Two folding blades have to be carried on top of a multicopter motor. Your part is the lower half of the joint; a flat plate closes it from above.

Datum: z = 0 on the motor's boss, which is 36 mm across and reaches down from there. A 16 mm spigot stands 3 mm up, and four M4 screws come down on a 26 mm circle into the boss. The blades turn on M8 bolts at x = ±48, which come through the plate into your part. Each blade's eye is 7 mm thick with a 15 mm radius; it needs a 1 mm washer and a 0.9 mm gap for a spring. Each must swing at least 90 degrees either way, then stop.

At 3,800 rpm each blade pulls outward with 3.4 kN. Torque is 13 N m. It lives outdoors, and we need 1,600 a year.

The blades' pull goes through this part at every start, so I choose 7075-T6 and mill it from a block in two set-ups.

It is a bar that narrows from 42 mm wide at the middle to 22 mm at the ends. The ends are 10 mm thick, from z = -5 to 5, which gives the M8 bolts 10 mm of thread. Across the threaded hole (22 - 8) × 10 = 140 mm² is left. Even if the plate took nothing, 3.4 kN makes 24 MPa of tension there. It would then also bend the end, as the eye's middle lies about 9.5 mm above the end's: 3,400 × 9.5 / (14 × 10² / 6) = 138 MPa. Together that is about 163 MPa, a third of the alloy's yield strength of some 500 MPa.

The middle rises to z = 13.9, so the plate on top leaves 8.9 mm for eye, washer and spring. Its end faces stand at x = ±32.5, half a millimetre clear of the eyes, and their corners stop a blade at about 92 degrees either way. No separate stop is needed.

Below, a 36.4 mm recess clears the boss, so that the 16 mm bore alone centres the hub on the spigot.

The part in FreeCAD (millimetres):

```python
"""Hub."""

import FreeCAD as App
import Part
from FreeCAD import Vector
from math import asin, cos, radians, sin

CLEAR = {3: 3.4, 4: 4.5, 5: 5.5, 6: 6.6, 8: 8.2}
LEAD_IN = 0.5
BELL_BOSS_D = 36
SPIGOT_D = 16
HUB_SCREW_R = 13
PIVOT_R = 48
HUB_R = 21
HUB_END_R = 11
HUB_UNDER = 5
HUB_DECK = 5
HUB_BLOCK = 32.5
BLADE_ROOT_T = 7
WASHER_T = 1
WAVE_GAP = 0.9
HUB_TOP = HUB_DECK + WAVE_GAP + BLADE_ROOT_T + WASHER_T
Z = Vector(0, 0, 1)
BOTH = (1, -1)


def drilling(at, along, d, depth):
    return Part.makeCylinder(d / 2, depth, Vector(*at), along)


def seat_bore(at, along, d, depth):
    """A bore with a lead-in for what is pushed into it."""
    return [drilling(at, along, d, depth),
            Part.makeCone(d / 2 + LEAD_IN, d / 2, LEAD_IN, Vector(*at), along)]


def polar(r, angle):
    return r * cos(radians(angle)), r * sin(radians(angle))


def square(r, turn=45):
    """Four places on a bolt circle."""
    return [polar(r, turn + 90 * k) for k in range(4)]


def block(x, y, z):
    """A box between two x, two y and two z."""
    return Part.makeBox(abs(x[1] - x[0]), abs(y[1] - y[0]), abs(z[1] - z[0]),
                        Vector(min(x), min(y), min(z)))


def across(width):
    return -width / 2, width / 2


PIVOTS = [(s * PIVOT_R, 0) for s in BOTH]
HUB_HOLES = [*(drilling((*p, HUB_TOP), -Z, CLEAR[4], HUB_TOP) for p in square(HUB_SCREW_R)),
             *(drilling((*p, HUB_DECK), -Z, 8, HUB_DECK + HUB_UNDER) for p in PIVOTS),
             *(drilling((s * 25, 0, HUB_TOP), -Z, 9, HUB_TOP + HUB_UNDER) for s in BOTH)]
HUB_BORES = [*seat_bore((0, 0, -HUB_UNDER), Z, BELL_BOSS_D + 0.4, HUB_UNDER),
             *seat_bore((0, 0, 0), Z, SPIGOT_D, HUB_TOP)]
HUB_FLANK = asin((HUB_R - HUB_END_R) / PIVOT_R)


def hub_plan(z):
    """The hub circle and two end circles, joined by their tangents."""
    ex, ey = PIVOT_R + HUB_END_R * sin(HUB_FLANK), HUB_END_R * cos(HUB_FLANK)
    hx, hy = HUB_R * sin(HUB_FLANK), HUB_R * cos(HUB_FLANK)
    tip = PIVOT_R + HUB_END_R
    edges = []
    for s in BOTH:
        end_a, end_mid, end_b = Vector(s * ex, -s * ey, z), Vector(s * tip, 0, z), Vector(s * ex, s * ey, z)
        hub_a, hub_mid, hub_b = Vector(s * hx, s * hy, z), Vector(0, s * HUB_R, z), Vector(-s * hx, s * hy, z)
        edges += [Part.Arc(end_a, end_mid, end_b).toShape(),
                  Part.LineSegment(end_b, hub_a).toShape(),
                  Part.Arc(hub_a, hub_mid, hub_b).toShape(),
                  Part.LineSegment(hub_b, Vector(-s * ex, s * ey, z)).toShape()]
    return Part.Face(Part.Wire(edges))


hub = hub_plan(-HUB_UNDER).extrude(Vector(0, 0, HUB_UNDER + HUB_TOP))
for s in BOTH:
    hub = hub.cut(block((s * HUB_BLOCK, s * 2 * PIVOT_R), across(2 * HUB_R), (HUB_DECK, HUB_TOP)))
for tool in HUB_BORES + HUB_HOLES:
    hub = hub.cut(tool)

result = hub.removeSplitter()
Part.show(result)
```
